A crossbar ties the two skids of a drone together, and at each end a two-piece joint grips bar and leg. Look at the plane through both tubes' axes with the bar running to the right and the leg rising: design the half behind that plane. Its partner lies in front.

Datum: where the axes meet.
1. Leg: aluminium tube, 26 mm outside, running through the joint.
2. Crossbar: aluminium tube, 18 mm outside, at 75.4° to the leg. It ends 18 mm short of the leg's axis.
3. Both tubes may be drilled.
4. A hard landing pulls or pushes 150 N along the bar.
5. The joint must open with hand tools, with the skid still on the aircraft.
6. It meets stones, mud, sun and farm chemicals.
7. Output: 1,600 a year.

Splitting the joint on the plane of the axes lets it close round a skid that is already mounted, and lets each half leave a simple two-part mould. At 1,600 a year moulding pays, and PA6-GF30 is stiff and tough enough for knocks from stones.

The half has two open channels, of 26 and 18 mm, with 3.5 mm walls. It covers 62 mm of the leg and reaches 58 mm along the bar, so 40 mm of bar lies in it. Webs 2.5 mm thick fill the corners between the two, and the three end faces have 1.5° of draft; the round backs need none.

Two M4 bolts go through both halves and the tubes: one where the axes meet, one 42 mm along the bar. The 150 N is then carried by bolts in shear and doesn't depend on grip. Bosses 9.6 mm across at the top give heads or nuts a flat seat on the round backs.

CAD program (FreeCAD, mm):

```python
"""Lower tee half: it lies below z = 0, behind the plane of the axes. x runs along the bar, and the leg rises toward +y."""

import math

import FreeCAD as App
import Part
from FreeCAD import Vector

BEAM_X = 147
SKID_D = 26
FOOT_D = 38
LEG_Y = 222
KNEE_Z = 445
TRACK = 268
TOE_Y = 410
BAR_D = 18
TEE_WALL, TEE_LEG_L, TEE_BAR_L, TEE_BOLT, TEE_BOSS = 3.5, 62, 58, 42, 10
CLEAR = {3: 3.4, 4: 4.5, 5: 5.5, 6: 6.6}


def sin(angle):
    return math.sin(math.radians(angle))


def cos(angle):
    return math.cos(math.radians(angle))


def tan(angle):
    return math.tan(math.radians(angle))


def turned(x, y, angle):
    return x * cos(angle) - y * sin(angle), x * sin(angle) + y * cos(angle)


def face(points):
    points = [Vector(*p) for p in points]
    return Part.Face(Part.makePolygon(points + points[:1]))


def rod(d, start, length):
    """A round bar along x."""
    return Part.makeCylinder(d / 2, length, Vector(0, 0, start)).rotated(Vector(0, 0, 0), Vector(0, 1, 0), 90)


def post(d, height, place, draft=1):
    """A round boss that narrows as it rises."""
    return Part.makeCone(d / 2, d / 2 - height * tan(draft), height, place)


def skid_point(y, z):
    """A point of a left skid below the knee; its plane leans outward."""
    return Vector(BEAM_X + (TRACK - BEAM_X) * (KNEE_Z - z) / (KNEE_Z - FOOT_D / 2), y, z)


LEG_WAY = (skid_point(-LEG_Y, KNEE_Z) - skid_point(-TOE_Y, FOOT_D / 2)).normalize()
TEE_ANGLE = math.degrees(math.acos(-LEG_WAY.x))  # from the crossbar to the leg
TEE_SEATS = [(0, SKID_D / 2 + TEE_WALL + 0.5), (TEE_BOLT, BAR_D / 2 + TEE_WALL + 0.5)]


def turn_to_leg(shape):
    return shape.rotated(Vector(0, 0, 0), Vector(0, 0, 1), TEE_ANGLE)


def half_rod(d, start, end, low, high):
    """The upper half of a rod, trimmed by a block with the given x limits at z = 0 and z = 20."""
    profile = face([(low[0], -20, 0), (high[0], -20, 0), (high[1], -20, 20), (low[1], -20, 20)])
    return rod(d, start, end - start).common(profile.extrude(Vector(0, 40, 0)))


def make_upper_tee_half():
    draft = 20 * tan(1.5)
    leg_end = TEE_LEG_L / 2
    leg = turn_to_leg(half_rod(
        SKID_D + 2 * TEE_WALL, -leg_end - 1, leg_end + 1,
        (-leg_end, -leg_end + draft), (leg_end, leg_end - draft)))
    bar = half_rod(
        BAR_D + 2 * TEE_WALL, 0, TEE_BAR_L + 1,
        (-1, -1), (TEE_BAR_L, TEE_BAR_L - draft))
    outline = [turned(26, -12, TEE_ANGLE), (0, 0), turned(-26, -12, TEE_ANGLE), (TEE_BOLT - 4, -10), (TEE_BOLT - 4, 10)]
    gussets = face([(x, y, 0) for x, y in outline]).extrude(Vector(0, 0, 2.5))
    bosses = [post(TEE_BOSS, 6, Vector(x, 0, seat - 6), 2) for x, seat in TEE_SEATS]
    tee = leg.multiFuse([bar, gussets] + bosses).removeSplitter()

    tee = tee.cut(turn_to_leg(rod(SKID_D, -TEE_LEG_L, 2 * TEE_LEG_L)))
    tee = tee.cut(rod(BAR_D, 0, 2 * TEE_BAR_L))
    for x, seat in TEE_SEATS:
        tee = tee.cut(Part.makeCylinder(CLEAR[4] / 2, seat, Vector(x, 0, 0)))
    return tee.removeSplitter()


def make_lower_tee_half():
    return make_upper_tee_half().mirror(Vector(0, 0, 0), Vector(0, 0, 1))


result = make_lower_tee_half()
Part.show(result)
```
